Design the end ring for the sliding outer tube of a wheelchair's lift actuator. The actuator runs beside the user's hip and arm, in easy reach of fingers.

- The outer tube is 45 mm square with 6 mm corners and a 1 mm wall. The ring covers its cut lower end and stays on it for good.
- Inside runs a fixed tube, 40 mm square with 5 mm corners. The ring must close most of the gap but not rub on it.
- Lowering, it comes down at up to 15 mm/s and stops 6 mm above a fixed housing. A finger on the inner tube must be pushed aside, not caught under an edge.
- It carries no lift load, only knocks.
- It is seen, and wiped daily with disinfectant.
- 1,000 a year.

The finger decides the shape. The ring's outside runs down in a ramp at 21 degrees, 8 mm high, from 49 to 43 mm across. That leaves an edge only 1.2 mm wide beside the inner tube, so there is no ledge to press on a finger.

Above the ramp a socket 10 mm deep takes the outer tube with 0.1 mm a side, for glue. The tube's end stands on the step inside, which hides the cut edge and sets the ring's height. Below the step the opening is 40.6 mm, which leaves 0.3 mm a side round the fixed tube.

I mould it in black ABS, which glues well and takes knocks. Milling this thin ring 1,000 times a year would cost more than a small mould. Above the ramp the outside widens toward the upper rim by 1 degree, and the inside by 0.5, so the mould opens in one line without slides. The wall round the socket is 2 mm.

CAD program (FreeCAD, mm):

```python
"""Tube collar. Caps the outer tube and moves along the fixed inner tube, 0.3 mm clear of it on each side. It runs out in a ramp with no ledge, which pushes a finger aside as it nears the housing."""

import math
import FreeCAD as App
import Part
from FreeCAD import Vector

GUIDE_W = 40
SLEEVE_W = 45
GUIDE_R = 5
SLEEVE_R = 6
COLLAR_H = 18
COLLAR_RAMP = 8
COLLAR_SLOPE = 21


def oblong(w, h, r, z):
    x, y = w / 2 - r, h / 2 - r
    up = Vector(0, 0, 1)
    return Part.Wire([
        Part.makeLine(Vector(-x, -h / 2, z), Vector(x, -h / 2, z)),
        Part.makeCircle(r, Vector(x, -y, z), up, 270, 360),
        Part.makeLine(Vector(w / 2, -y, z), Vector(w / 2, y, z)),
        Part.makeCircle(r, Vector(x, y, z), up, 0, 90),
        Part.makeLine(Vector(x, h / 2, z), Vector(-x, h / 2, z)),
        Part.makeCircle(r, Vector(-x, y, z), up, 90, 180),
        Part.makeLine(Vector(-w / 2, y, z), Vector(-w / 2, -y, z)),
        Part.makeCircle(r, Vector(-x, -y, z), up, 180, 270),
    ])


def tapered(w, r, z, height, taper):
    """A rounded square block from z to z + height, its sides leaning in by taper degrees."""
    inset = abs(height) * math.tan(math.radians(taper))
    start = oblong(w, w, r, z)
    end = oblong(w - 2 * inset, w - 2 * inset, r - inset, z + height)
    return Part.makeLoft([start, end], True, True)


def collar_skin():
    waist = (SLEEVE_W + 4.2, SLEEVE_R + 2.5, COLLAR_RAMP)
    upper = tapered(*waist, COLLAR_H - COLLAR_RAMP, -1)
    ramp = tapered(*waist, -COLLAR_RAMP, COLLAR_SLOPE)
    return upper.fuse(ramp).removeSplitter()


collar = collar_skin()
collar = collar.cut(tapered(SLEEVE_W + 0.2, SLEEVE_R, COLLAR_RAMP, COLLAR_H, -0.5))
collar = collar.cut(tapered(GUIDE_W + 0.6, GUIDE_R, 0, COLLAR_RAMP, -0.5))

result = collar.removeSplitter()
Part.show(result)
```
